Each wheel of a delivery robot steers about an upright pin in a bearing carrier. The carrier needs a cover against stones and splash.

Datum: the pin's axis and the carrier's top face.

- Carrier: 60 mm barrel, 62 mm high, with a foot 66 mm wide that reaches 56 mm inboard
- On top: a 32 mm nut, and the pin's end 11 mm above the datum
- Two M4 threads in the top face, 9 mm either side of centre and 44 mm inboard
- A beam's flat face stands 54 mm inboard, and its top is 2 mm above the datum
- Below, an arm turns with its top 64 mm under the datum
- The tyre's side sweeps round at 76 mm from the axis
- Carries no load; sun, rain, road salt
- 4,000 a year

At 4,000 a year a mould pays, and ASA keeps its colour and toughness in sunlight. The cover is a 2.5 mm shell, open below and, up to 1 mm above the carrier, toward the beam, so it draws off the mould along the pin's axis with 1 degree of draft.

Its roof lies 15 mm above the carrier. The inner face is then at 12.5 mm and clears the pin's end by 1.5. The lower edge stops 62 mm down, 2 mm above the turning arm. The open back ends 1 mm short of the beam. The front reaches 52 mm out, and its rounded corners stay within about 59 mm of the axis, clear of the tyre at 76.

The two screws sit in wells that reach down to the carrier's top face. A 2.5 mm floor in each well is clamped there, so tightening does not bend the roof, and the heads lie below the surface. An 11 mm bevel runs along the front and sides of the top.

The beam covers only the first 2 mm of the back above the carrier. Left open up to the roof, the back would have a slot 10.5 mm high, and splash and grit could reach the nut from inboard. So a 2.5 mm wall runs across the back, 0.5 mm inside its open edge, from the roof down to 1 mm above the carrier. The beam's top stands 1 mm higher than the wall's lower edge and 1.5 mm behind it. Both faces of the wall have 1 degree of draft, which makes it 2.9 mm thick at the roof, and it draws off the core with the rest.

The model, in CadQuery:

```python
"""Cowl. The pin's axis is z, y points outboard, and the carrier's top face lies at z = 121."""

import cadquery as cq

COWL_HALF, COWL_Y, COWL_Z, COWL_WALL, COWL_R, COWL_BEVEL, COWL_SCREW = 39, (-53, 52), (59, 136), 2.5, 15, 11, (9, -44)
CARRIER_Z = (59, 121)
BOTH = (-1, 1)
CLEAR = {3: 3.4, 4: 4.5, 5: 5.5, 6: 6.6, 8: 9}


def mirrored(points):
    """The points, and their mirror images in the first coordinate."""
    return [(s * a, b) for a, b in points for s in BOTH]


def cowl_form(inset):
    back, front, half = COWL_Y[0] - 30, COWL_Y[1] - inset, COWL_HALF - inset
    outline = cq.Sketch().rect(2 * half, front - back).vertices().fillet(COWL_R - inset)
    return (
        cq.Workplane("XY", origin=(0, (back + front) / 2, COWL_Z[0] - 1))
        .placeSketch(outline)
        .extrude(COWL_Z[1] - COWL_Z[0] + 1 - inset, taper=1)
        .faces(">Z")
        .edges()
        .chamfer(COWL_BEVEL - 0.6 * inset)
    )


def cowl_room():
    """The room inside. A slot across it leaves the wall that closes the back above the beam, thicker toward the roof for its draft."""
    slot = (
        cq.Workplane("XY", origin=(0, COWL_Y[0] + 0.5 + COWL_WALL / 2, CARRIER_Z[1] + 1))
        .rect(100, COWL_WALL)
        .extrude(20, taper=-1)
    )
    return cowl_form(COWL_WALL).cut(slot)


def cowl_seats(lift=0):
    return cq.Workplane("XY", origin=(0, 0, CARRIER_Z[1] + lift)).pushPoints(mirrored([COWL_SCREW]))


def make_cowl():
    bounds = (
        cq.Workplane("XY")
        .box(100, 60 - COWL_Y[0], 200 - COWL_Z[0], centered=(True, False, False))
        .translate((0, COWL_Y[0], COWL_Z[0]))
    )
    return (
        cowl_form(0)
        .cut(cowl_room())
        .intersect(bounds)
        .union(cowl_seats().circle(13 / 2).extrude(COWL_Z[1] - CARRIER_Z[1] - 1, taper=-1.5))
        .cut(cowl_seats(COWL_WALL).circle(9 / 2).extrude(20, taper=-1.5))
        .cut(cowl_seats().circle(CLEAR[4] / 2).extrude(COWL_WALL))
    )


result = make_cowl()
```
